Twenty-six watts must leave a motor controller board in a drone's body. The cooler lies above that board, clamped between rubber grommets on four M3 bolts at (±15.25, ±15.25). Heights are from its underside at the grommets; x is sideways.

- The hot switches stand in two fore-and-aft rows at x = ±22.3, under soft pads 7 mm wide and 50 mm long.
- A second board, 37 mm square, lies 2.7 mm above the cooler's middle. Its USB plug, up to 12.4 mm wide, comes in from the side at mid-length.
- Motor leads run outward from x = ±28.6; their tops reach 0.8 mm.
- The body's roof is at 16.5 mm. A battery strap 20 mm wide crosses under it at mid-length, through slots 24 mm long.
- Air flows fore and aft, and should also pass between the boards.

Assume 25 W/m²K. We build 1,000 a year.

The section is constant along the airstream, so I extrude it in 6063 aluminium. A thousand pieces of 50 mm are only 50 m of profile a year, sawn, milled and black anodised.

A 1.5 mm web covers both rows of switches. Six fins a side start at x = 20.5, leaving 1.3 mm beside the upper board, and rise to 15 mm, 1.5 mm below the roof. A flat web would foul the motor leads by 0.8 mm, so from the second fin outward it steps up to 3 mm and clears them by 2.2 mm.

Milling adds a 14 mm way through the fins for the USB plug, a 30 × 20 mm vent in the web and four 3.2 mm holes. The holes' lead-ins are on the underside, because the cooler is lowered over the bolts.

At 15 mm throughout, the fins would foul the battery strap. It is about 2 mm thick, would have 1.5 mm, and overlaps the fins on both sides of the USB way, where hot edges would chafe it. So the fins are milled down to 13 mm over the middle 26 mm of the cooler's length, which clears the strap by 1.5 mm in height and by at least 1 mm fore and aft, wherever it lies in its slots.

With fins of full height, fins and web would give about 0.016 m² of surface and a rise of 26 / (25 × 0.016) = 65 K. Lowering the fins for the strap takes 0.0006 m², so the rise is 26 / (25 × 0.0154) = 68 K. This rests on the assumed airflow and must be measured.

CAD program (build123d, mm):

```python
"""Heat sink. Its fins lie along the airstream."""

from build123d import *

M3_CLEAR = 3.2
LEAD_IN = 0.3
STACK_PITCH = 30.5
SINK_T = 1.5
SINK_L = 50
FINS, FIN_X, FIN_PITCH, FIN_T, FIN_TOP, SINK_FILLET = 6, 20.5, 4.5, 1.4, 15, 0.5  # on each side of the upper board
WING_UP, SINK_VENT, USB_WAY = 3, (30, 20, 4.5), 14  # the wings clear the motor leads; a way through the fins takes the USB plug
STRAP_WAY, STRAP_FIN_TOP = 26, 13  # the fins are lower under the battery strap
ON_FLOOR = (Align.CENTER, Align.CENTER, Align.MIN)
QUARTERS = [(1, 1), (-1, 1), (-1, -1), (1, -1)]


def four(x, y):
    return [(sx * x, sy * y) for sx, sy in QUARTERS]


def pair(x, y):
    return [(x, y), (-x, y)]


STACK_HOLES = four(STACK_PITCH / 2, STACK_PITCH / 2)


def sink_section():
    """A web over the motor controller board, which steps up into a wing at each side's second fin."""
    fins = [FIN_X + k * FIN_PITCH for k in range(FINS)]
    with BuildSketch() as face:
        Rectangle(2 * fins[1] + FIN_T, SINK_T, align=(Align.CENTER, Align.MIN))
        with Locations(pair((fins[1] + fins[-1]) / 2, WING_UP)):
            Rectangle(fins[-1] - fins[1], SINK_T, align=(Align.CENTER, Align.MIN))
        for k, x in enumerate(fins):
            with Locations(pair(x, FIN_TOP)):
                Rectangle(FIN_T, FIN_TOP - (WING_UP if k > 1 else 0), align=(Align.CENTER, Align.MAX))
        fillet(face.vertices(), SINK_FILLET)
    return face.sketch


profile = Plane.XZ * sink_section()
with BuildPart() as sink:
    extrude(profile, SINK_L / 2, both=True)
    with Locations((0, 0, SINK_T)):
        Box(2 * (FIN_X + FINS * FIN_PITCH), USB_WAY, FIN_TOP, align=ON_FLOOR, mode=Mode.SUBTRACT)
    with Locations((0, 0, STRAP_FIN_TOP)):
        Box(2 * (FIN_X + FINS * FIN_PITCH), STRAP_WAY, FIN_TOP, align=ON_FLOOR, mode=Mode.SUBTRACT)
    with Locations(Rot(X=180)), Locations(STACK_HOLES):  # chamfered on the underside, where the bolts enter
        CounterSinkHole(M3_CLEAR / 2, M3_CLEAR / 2 + LEAD_IN, counter_sink_angle=90)
    with BuildSketch():
        RectangleRounded(*SINK_VENT)
    extrude(amount=SINK_T, mode=Mode.SUBTRACT)

result = sink.part
```
